- Tells a controller on which side of upright a swinging arm stands, from one slotted optical sensor: dark on one side, clear on the other.
- The arm turns up to 122° each way from upright.
- Datum: the arm's axis and front face.
- Fixing: four M4 screws on a 24 mm circle at 45° to the arm, with a 12 mm bore in the middle. Two dowel holes on the same circle end at the arm's face.
- Sensor: straight below the axis. Its fork opens upward, 30 mm down, with its floor at 36.5 mm. The gap is 6 mm wide, centred 0.5 mm in front of the arm's face.
- Inertia should be small. 300 a year.

One edge has to cross the sensor just as the arm stands upright, and the vane must then stay in the fork for the full 122°. A sector of 135° does that with 13° to spare. In the other direction the fork stays empty.

The flag is a flat piece of 1 mm DC01, laser cut. On the arm's face, 1 mm of sheet is centred in the sensor's gap, with 2.5 mm free each side, so no bend is needed. A radius of 35 mm puts the vane 5 mm into the fork and keeps it 1.5 mm off the floor.

The middle is a 34 mm disc with a 12 mm bore and four 4.5 mm holes for the arm's own screws. It has no dowel holes, so it closes off the arm's dowels. The inner corners between vane and disc have 3 mm radii.

The part in CadQuery (millimetres):

```python
"""Sensor flag."""

from math import cos, hypot, radians, sin
import cadquery as cq

CLEAR = {3: 3.4, 4: 4.5, 5: 5.5, 6: 6.6, 8: 9.0}
HUB_PCD = 24
ARM_BOSS_R = 17
ARM_BORE = 12
ARM_SCREWS = [(HUB_PCD / 2 * cos(radians(a)), HUB_PCD / 2 * sin(radians(a))) for a in (45, 135, 225, 315)]
FLAG_T, FLAG_REACH, FLAG_SPAN, FLAG_R = 1, 35, 135, 3  # the vane darkens the sensor on one whole side of upright


def rim_point(angle):
    return FLAG_REACH * cos(radians(angle)), FLAG_REACH * sin(radians(angle))


vane = (
    cq.Workplane("XY")
    .lineTo(*rim_point(-90))
    .threePointArc(rim_point(-90 + FLAG_SPAN / 2), rim_point(-90 + FLAG_SPAN))
    .close()
    .extrude(FLAG_T)
    .edges("|Z")
    .filter(lambda e: hypot(e.Center().x, e.Center().y) > ARM_BOSS_R)
    .fillet(FLAG_T)
)

boss = cq.Workplane("XY").circle(ARM_BOSS_R).extrude(FLAG_T)

result = (
    vane.union(boss)
    .edges("|Z")
    .filter(lambda e: abs(hypot(e.Center().x, e.Center().y) - ARM_BOSS_R) < 0.01)
    .fillet(FLAG_R)
    .faces(">Z")
    .workplane(origin=(0, 0, FLAG_T))
    .hole(ARM_BORE)
    .pushPoints(ARM_SCREWS)
    .hole(CLEAR[4])
)
```
